We need the foot for each post of a robot's portal frame, eight a year. The post is a steel box, 100 × 100 mm outside with a 5 mm wall, standing upright on the middle of your part. Its top end is closed, and it is joined to the foot for good. Below is a level concrete floor in a dry lab, where the fitters set M16 anchors.

A post brings down up to 2.1 kN. Quick robot moves also kick the frame sideways; assume one post takes all of it, 300 N at 1400 mm above the floor. A fitter must get a washer and a socket onto every anchor with the post in place.

The sideways kick sets the size: 300 N × 1.4 m = 420 Nm. Four anchor holes on a 146 mm square turn that into 420 / 0.146 = 2.9 kN on two anchors, about 1.4 kN each; a kick along the diagonal puts 420 / 0.206 = 2.0 kN on one. The square also puts the holes diagonally off the post's corners, so a 30 mm washer and a socket clear the post and its weld.

The plate is 200 × 200 × 12 mm, which leaves 27 mm from each hole's centre to the edge. S235 welds readily to the steel post. It is laser-cut, with 15 mm corner radii and 17.5 mm holes for M16.

A fifth 17.5 mm hole in the middle opens into the post. The post's top is closed, so without this hole hot air would be trapped when the last seam is welded.

The part in CadQuery (millimetres):

```python
"""Shoe."""

import cadquery as cq

CLEAR = {3: 3.4, 4: 4.5, 5: 5.5, 6: 6.6, 10: 11, 16: 17.5}
SHOE, SHOE_HOLES = (200, 200, 12), [(x, y) for x in (-73, 73) for y in (-73, 73)]       # for M16 floor anchors

shoe = (
    cq.Workplane("XY")
    .box(*SHOE, centered=(True, True, False))
    .edges("|Z")
    .fillet(15)
    .faces(">Z")
    .workplane(origin=(0, 0, SHOE[2]))
    .pushPoints([*SHOE_HOLES, (0, 0)])       # the middle one vents the post
    .hole(CLEAR[16])
)

result = shoe
```
